A parallel link in a lifting arm keeps the elbow upright, and its length must be adjustable with the link in place. This part closes one end of the link's tube, 36 mm outside with a 3 mm wall, and receives an eye with an M24 × 2 left-hand shank.

The shank reaches 45 mm past the part's outer end face, against which a lock nut 36 mm across flats is tightened. The tube's far end has a right-hand thread of the same pitch. The link pulls with up to 9.5 kN, and a fitter turns it with a spanner at this end. Yearly need: 200.

With opposite threads at its ends, the link is a turnbuckle: one turn changes its length by 4 mm and neither eye has to come off its pin.

The plug is turned from S355, which welds to the tube. Its head has the tube's 36 mm diameter and is 30 mm long. Behind it a 29.6 mm spigot enters the 30 mm bore by 15 mm and centres the plug for welding. The left-hand thread runs through all 45 mm, so the whole shank engages and can also screw further into the tube.

Two milled flats, 32 mm across and 20 mm long, take the spanner. They stop 10 mm short of the weld. At the flats about 520 mm² remain around the thread, so 9.5 kN gives 18 MPa.

CAD program (build123d, mm):

```python
"""Left link plug."""

from collections import namedtuple
from math import radians, tan
from build123d import *

LEAD = 0.5  # lead-in chamfer on turned edges
PITCH = {4: 0.7, 5: 0.8, 6: 1, 8: 1.25, 10: 1.5, 12: 1.75, 16: 2}
LINK = 36
LINK_WALL = 3
PLUG_L = 30
PLUG_FLATS = (32, 20)  # across and long, for the spanner that turns the link
LINK_THREAD = (24, 2, 100)
X, Y, Z = Vector(1, 0, 0), Vector(0, 1, 0), Vector(0, 0, 1)


def at(x=0, y=0, z=0, axis=Z, along=None):
    """A place whose own z points along axis, and whose own x along the second vector."""
    return Plane((x, y, z), x_dir=along or (Y if abs(axis.X) > 0.9 else X), z_dir=axis).location


Bore = namedtuple("Bore", "at along d depth thread pitch sink reamed blind", defaults=(0, 0, 0, False, False))


def tapped(x, y, z, size, depth, along=-Z, blind=False, pitch=None):
    pitch = pitch or PITCH[size]
    return Bore(Vector(x, y, z), along, round(size - pitch + 0.01, 1), depth, size, pitch, blind=blind)


def drill(holes):
    """Holes in the part under way. A blind one ends in the drill's point, two pitches under its thread."""
    for h in holes:
        r, mouth = h.d / 2, 0 if h.blind and not h.thread else 1
        wide = (h.thread or h.d) / 2
        side = [(0, -mouth), (wide, -mouth)] if not h.sink else [(0, 0), (h.sink / 2, 0), (r, h.sink / 2 - r)]
        if h.blind:
            floor = h.depth + 2 * h.pitch
            side += [(wide, h.depth)] + ([(r, h.depth), (r, floor)] if h.thread else []) + [(0, floor + r / tan(radians(59)))]
        else:
            side += [(wide, h.depth), (0, h.depth)]
        with BuildSketch(Plane(at(*h.at, h.along)) * Plane.XZ.location) as section:
            Polygon(*side[::-1], align=None)
        revolve(section.sketch, Axis(h.at, h.along), mode=Mode.SUBTRACT)


def slab(wide, long, high, x=0, y=0, z=0, r=0, mode=Mode.ADD):
    with BuildSketch(Plane.XY.offset(z)) as plan:
        with Locations((x, y)):
            RectangleRounded(wide, long, r) if r else Rectangle(wide, long)
    extrude(plan.sketch, high, mode=mode)


def spin(points, mode=Mode.ADD):
    with BuildSketch(Plane.XZ) as section:
        Polygon(*points, align=None)
    revolve(section.sketch, Axis.Z, mode=mode)


Round = namedtuple("Round", "start outside inside holes", defaults=((), ()))


def profile(start, steps, way):
    """The (radius, z) line of an outside (way 1) or a bore (way -1), with a lead-in on each edge that stands out."""
    points, z = [], start
    for k, (d, end) in enumerate(steps):
        before, after = (steps[i][0] if 0 <= i < len(steps) else d - 9 * way for i in (k - 1, k + 1))
        lead = min(LEAD, (end - z) / 4) * bool(d)
        points += [(d / 2 - way * lead, z), (d / 2, z + lead)] if lead and (d - before) * way > 2 * lead else [(d / 2, z)]
        points += [(d / 2, end - lead), (d / 2 - way * lead, end)] if lead and (d - after) * way > 2 * lead else [(d / 2, end)]
        z = end
    return points


def turn(piece):
    spin(profile(piece.start, piece.outside, 1) + profile(piece.start, piece.inside or [(0, piece.outside[-1][1])], -1)[::-1])
    drill(piece.holes)


LINK_PLUG = Round(0, [(LINK, PLUG_L), (LINK - 2 * LINK_WALL - 0.4, PLUG_L + 15)],
                  holes=[tapped(0, 0, 0, LINK_THREAD[0], PLUG_L + 15, Z, pitch=LINK_THREAD[1])])

with BuildPart() as piece:
    turn(LINK_PLUG)
    for s in (-1, 1):
        slab(LINK, LINK, PLUG_FLATS[1], y=s * (PLUG_FLATS[0] + LINK) / 2, mode=Mode.SUBTRACT)

result = piece.part
```
